- Carries one of three gripper jaws and is moved 4 mm radially by a central wedge. Datum: gripper axis and body front face z = 0, jaws closed.
- Body T-slot: foot 16 mm wide, z −3.8 to −11.4; neck slot 9.3 mm. Body radius 31 mm.
- Wedge head: 25 mm across, top at z = −8.3. Its T-groove is 8 × 2.4 mm with a 4.1 mm neck and 0.5 mm corner radii; the floor is 3.2 mm from the axis at the top and leans outward 1 in 2 going down.
- The wedge is pressed in from the front after the sliders. Its 12 mm rod enters first and begins to spread them; the head follows, 8 mm high, with three flats between the grooves that run in the body's cavity.
- A cover lies on z = 0 out to radius 16.5.
- Base jaw: notch 9 mm wide from radius 18.3, ceiling at z = 4.7, M3 screws at radii 21.2 and 27.6.
- Two more sliders stand at 120°.
- Load: 1,140 N outward at z = 23.4. Chips, coolant, grease.
- 2,400 a year.

This part slides under load and has a thin hook that must not crack. A hard skin on a tough core suits both, so it is milled from 16MnCr5 and case-hardened. The guide faces and pad are ground, and the hook stays as milled.

The foot starts at radius 12.9, just clear of the wedge head, and runs out to 30.4. That makes the foot 17.5 mm long, to resist the jaw's tilt.

The hook is 7 mm wide, so it bears between the groove's corner radii. Its 3.1 mm web leaves room for 0.5 mm root radii between the groove's lips. The tip stops 2.2 mm from the axis, where three hooks still clear each other. A 4 mm ramp on its upper corner lets the entering wedge push the slider outward.

The neck passes 0.2 mm under the cover. Outside the cover a pad 8.9 mm wide rises to z = 4.7. Its inner end takes the grip from the base jaw, so the two M3 screws only hold down.

CAD program (CadQuery, mm):

```python
"""Slider."""

import math
import cadquery as cq

JAW_STROKE = 4
PISTON_STROKE = 8
SLOPE = JAW_STROKE / PISTON_STROKE
WEDGE_ANGLE = math.degrees(math.atan(SLOPE))
PLAY = 0.05  # of running fits
ANODISE = 0.025  # half of the hard coat grows outward on each face, so a slot or bore closes by this much
GUIDE_PLAY = PLAY + ANODISE  # of all that fits in the body, before anodising
EDGE = 0.3  # lead-ins and broken edges
DRILL_POINT = 140
PITCH = {2.5: 0.45, 3: 0.5, 5: 0.8}
FOOT_W = 16
FOOT_TOP = -3.8
FOOT_BOTTOM = -11.4
NECK_W = 9
WEDGE_D = 25
WEDGE_TOP = -0.3 - PISTON_STROKE
GROOVE_FLOOR = 3.2  # radius at the wedge's top face
GROOVE_W = 8
GROOVE_T = 2.4  # square to the slope
GROOVE_NECK_W = 4.1
ROOT_FILLET = 0.5  # in the corners of groove and hook, which every grip loads
SLIDER_END = 30.4
FOOT_CHAMFER = 0.4
FOOT_LEAD = 0.8  # leads the foot into its slot
FOOT_START = WEDGE_D / 2 + 0.4
NECK_TOP = -0.2  # passes under the cover
NECK_START = FOOT_START - (NECK_TOP - FOOT_TOP) * SLOPE  # leans over the wedge, and stays under the cover with the jaws open
PAD_PLAY = 0.1  # in the base jaw's notch, which is milled to size and hardened
PAD_START = 18.3
PAD_TOP = 4.7
PAD_CORNER = 2.5
HOOK_PLAY = 0.1  # hook and groove are milled to size and run as hardened
HOOK_W = GROOVE_W - 2 * ROOT_FILLET  # bears between the groove's fillets
HOOK_WEB_W = GROOVE_NECK_W - 2 * ROOT_FILLET  # its fillets lie between the groove's lips
HOOK_TIP = 2.2  # the three hooks clear each other
HOOK_TOP = -1.5  # the wedge's flats enter the cavity before its grooves meet the hooks
HOOK_CHAMFER = 4  # a ramp by which the entering rod and wedge spread the sliders
HOOK_LEAD = 0.4  # on the hook's sides
PAD_SCREWS = (21.2, 27.6)
PAD_M = 3  # grade 12.9
PAD_THREAD = 5.3


def point_length(d):
    """Length of a drill's point."""
    return d / 2 / math.tan(math.radians(DRILL_POINT / 2))


def tap_drill(m):
    return m - PITCH[m]


def drill_depth(m, thread):
    """Depth at full diameter under a blind thread."""
    return thread + 2 * PITCH[m]


def turned(profile):
    """A solid of revolution about Z from (radius, z) corners."""
    return cq.Workplane("XZ").polyline(profile).close().revolve(360, (0, 0, 0), (0, 1, 0))


def stepped(d, core, length, depth):
    """The room of a blind hole that runs from z = 0 downward, drilled to core and then tapped to d over length, with a lead-in."""
    return turned([(0, 0), (d / 2 + EDGE, 0), (d / 2, -EDGE), (d / 2, -length), (core / 2, -length), (core / 2, -depth), (0, -depth - point_length(core))])


def tapped(m, thread):
    return stepped(m, tap_drill(m), thread, drill_depth(m, thread))


def slope_x(z, above_floor):
    """Radius at height z of a face that runs parallel to the floor of the wedge's groove."""
    return GROOVE_FLOOR + (WEDGE_TOP - z) * SLOPE + above_floor / math.cos(math.radians(WEDGE_ANGLE))


def slider_side():
    """Corners (x, z) of the slider below its pad, seen from its side."""
    bottom, face = FOOT_BOTTOM + GUIDE_PLAY / 2, HOOK_PLAY / 2
    knee = WEDGE_TOP - (HOOK_TIP - slope_x(WEDGE_TOP, face)) / SLOPE
    return [(slope_x(bottom, face), bottom), (SLIDER_END, bottom), (SLIDER_END, NECK_TOP),
            (NECK_START, NECK_TOP), (NECK_START, HOOK_TOP), (HOOK_TIP + HOOK_CHAMFER, HOOK_TOP), (HOOK_TIP, HOOK_TOP - HOOK_CHAMFER), (HOOK_TIP, knee)]


foot, neck, top, bottom = (FOOT_W - GUIDE_PLAY) / 2, (NECK_W - PAD_PLAY) / 2, FOOT_TOP - GUIDE_PLAY / 2, FOOT_BOTTOM + GUIDE_PLAY / 2
back = GROOVE_T - HOOK_PLAY / 2

# T-section
section = (
    cq.Workplane("XY", origin=(0, 0, bottom))
    .box(SLIDER_END, 2 * foot, top - bottom, centered=(False, True, False))
    .edges("|X")
    .chamfer(FOOT_CHAMFER)
    .union(
        cq.Workplane("XY", origin=(0, 0, top))
        .box(SLIDER_END, 2 * neck, PAD_TOP - top, centered=(False, True, False))
    )
)
pad = (
    cq.Workplane("XY", origin=(PAD_START, 0, NECK_TOP))
    .box(SLIDER_END - PAD_START, 2 * neck, PAD_TOP - NECK_TOP, centered=(False, True, False))
    .edges("|Z and <X")
    .fillet(PAD_CORNER)
    .faces(">Z")
    .edges("not >X")
    .chamfer(EDGE)
)
slider = (
    cq.Workplane("XZ")
    .polyline(slider_side())
    .close()
    .extrude(foot, both=True)
    .intersect(section)
    .union(pad)
)

# The hook: a sloping T-head on a web, with a lead-in on each side
root = [(FOOT_START, FOOT_BOTTOM), (FOOT_START, FOOT_TOP), (NECK_START, NECK_TOP)]
flank = (
    cq.Workplane("XZ", origin=(0, HOOK_W / 2, 0))
    .polyline([(0, FOOT_BOTTOM), *root, (0, NECK_TOP)])
    .close()
    .extrude(-FOOT_W)
)
slider = slider.cut(flank).cut(flank.mirror("XZ"))
for side in (1, -1):
    nose = (HOOK_TIP + HOOK_CHAMFER / 2, side * HOOK_W / 2, HOOK_TOP - HOOK_CHAMFER / 2)
    slider = slider.edges(cq.selectors.NearestToPointSelector(nose)).chamfer(HOOK_LEAD)
pocket = (
    cq.Workplane("XZ", origin=(0, HOOK_WEB_W / 2, 0))
    .polyline([(slope_x(FOOT_BOTTOM, back), FOOT_BOTTOM), *root, (slope_x(NECK_TOP, back), NECK_TOP)])
    .close()
    .extrude(-FOOT_W)
    .faces("<Y")
    .edges("not |X")
    .fillet(ROOT_FILLET)
)
slider = slider.cut(pocket).cut(pocket.mirror("XZ"))

# Both ends of the foot are chamfered
for x, size in ((FOOT_START, FOOT_LEAD), (SLIDER_END, FOOT_CHAMFER)):
    slider = slider.cut(
        cq.Workplane("XY", origin=(0, 0, FOOT_BOTTOM))
        .pushPoints([(x, foot), (x, -foot)])
        .polygon(4, 2 * size)
        .extrude(FOOT_TOP - FOOT_BOTTOM)
    )

for x in PAD_SCREWS:
    slider = slider.cut(tapped(PAD_M, PAD_THREAD).translate((x, 0, PAD_TOP)))

result = slider
```
